- Carries one end of a short rail on which a slider pulls a cord, and takes in the slider's return spring.
- Datum: the face towards the slider, on the rail's midline, at the top of the circuit board it stands on.
- Two 1 mm rods, 1.1 mm to either side and 3.9 mm up.
- The spring sits on one rod: 1.6 mm outside, about 3.8 mm long when solid. At full stroke the slider stops 0.7 mm from the face.
- The board has a 2.9 mm hole 3.1 mm behind the face and is 1.2 mm thick. An M1.6 screw comes up through it and ends 1.6 mm above the board.
- A sensor about 1.1 mm high reaches 1 mm under the face.
- Cords pass overhead from 5.9 mm up.
- Spring force 0.15 N; indoors.
- 15 a year.

The slider comes within 0.7 mm, yet the spring needs 3.8 mm even when solid. So the spring has to disappear into the block. A pocket 4.8 mm deep gives it 5.5 mm, which leaves about 1.7 mm before the coils touch.

The pocket is 1.75 mm high, round at the rod and open to the side, so an end mill can cut it. A 0.2 mm chamfer leads the coils in. The block is 5.7 mm long, which leaves 0.9 mm behind the pocket. At 5.6 mm high it keeps 0.8 mm of metal above the pocket and stays under the cords.

Both rod holes go right through at 1.05 mm, for a glued fit. A 2.8 mm spigot under the block drops into the board's hole and places it. The M1.6 thread runs up through the spigot and stops at 2.15 mm, below the pocket. A notch 1.5 mm high passes 0.4 mm over the sensor. If it were only 1 mm deep, just as far as the sensor reaches, there would be no gap, and the spigot's play of 0.05 mm could push the block against the sensor. So the notch is 1.3 mm deep: that keeps at least 0.25 mm clear, and still leaves 0.4 mm of foot in front of the spigot.

It is milled from nickel silver, which takes such small threads cleanly.

CAD program (FreeCAD, mm):

```python
"""Spring block."""

import FreeCAD as App
import Part
from FreeCAD import Vector

THREAD = 1.6
SPIGOT_D = 2.8
SPIGOT_L = 1.1
BREAK = 0.2
PLAY = 0.04  # of a running fit
BOND = 0.05  # of a glued seat
BLOCK_L, SPRING_BLOCK_L, BLOCK_W = 5.3, 5.7, 4
BLOCK_H = 5.2  # of the plain block at the rail's other end; this one has SPRING_BLOCK_H
SPRING_BLOCK_H = 5.6  # it leaves 0.8 of metal over the spring's pocket
BLOCK_SCREW, BLOCK_TAP, BLOCK_NOTCH = 3.1, 2.15, (1.3, 1.5)  # the notch clears the sensor, a Hall switch that reaches 1 mm in
ROD_D, ROD_Y, ROD_Z = 1, 1.1, 3.9
ROD_HOLE_L = 1.6
HOME_POCKET_W, HOME_POCKET_L = 1.75, 4.8  # where the spring goes at the end of the stroke; a chamfer leads its coils in


def spigot(depth):
    """A pilot under a foot, and the thread that goes through it to z = depth."""
    pilot = Part.makeCylinder(SPIGOT_D / 2, SPIGOT_L, Vector(0, 0, -SPIGOT_L))
    pilot = pilot.makeChamfer(BREAK, [min(pilot.Edges, key=lambda e: e.CenterOfMass.z)])
    tapped = Part.makeCylinder(THREAD / 2, SPIGOT_L + depth, Vector(0, 0, -SPIGOT_L))
    return pilot, tapped


def make_rail_block(length=BLOCK_L, height=BLOCK_H, rod_holes=ROD_HOLE_L):
    pilot, tapped = spigot(BLOCK_TAP)
    block = Part.makeBox(length, BLOCK_W, height, Vector(-length, -BLOCK_W / 2, 0))
    block = block.cut(Part.makeBox(BLOCK_NOTCH[0], BLOCK_W, BLOCK_NOTCH[1], Vector(-BLOCK_NOTCH[0], -BLOCK_W / 2, 0)))
    for y in (-ROD_Y, ROD_Y):
        block = block.cut(Part.makeCylinder((ROD_D + BOND) / 2, rod_holes, Vector(0, y, ROD_Z), Vector(-1, 0, 0)))
    screw = Vector(-BLOCK_SCREW, 0, 0)
    block = block.fuse(pilot.translated(screw)).cut(tapped.translated(screw))
    return block.removeSplitter()


block = make_rail_block(SPRING_BLOCK_L, SPRING_BLOCK_H, SPRING_BLOCK_L)

# the pocket is open at the block's -y side and round at the rod
r = HOME_POCKET_W / 2
low_out = Vector(0, -ROD_Y - BLOCK_W, ROD_Z - r)
low_in = Vector(0, -ROD_Y, ROD_Z - r)
high_in = Vector(0, -ROD_Y, ROD_Z + r)
high_out = Vector(0, -ROD_Y - BLOCK_W, ROD_Z + r)
profile = Part.Wire([
    Part.LineSegment(low_out, low_in).toShape(),
    Part.Arc(low_in, Vector(0, -ROD_Y + r, ROD_Z), high_in).toShape(),
    Part.LineSegment(high_in, high_out).toShape(),
    Part.LineSegment(high_out, low_out).toShape(),
])
block = block.cut(Part.Face(profile).extrude(Vector(-HOME_POCKET_L, 0, 0))).removeSplitter()

# the pocket's mouth, without the other rod's hole
mouth = [
    e for e in block.Edges
    if abs(e.CenterOfMass.x) < 0.001
    and e.CenterOfMass.y < 0
    and abs(e.CenterOfMass.z - ROD_Z) < HOME_POCKET_W / 2 + PLAY
]
block = block.makeChamfer(BREAK, mouth)

result = block
Part.show(result)
```
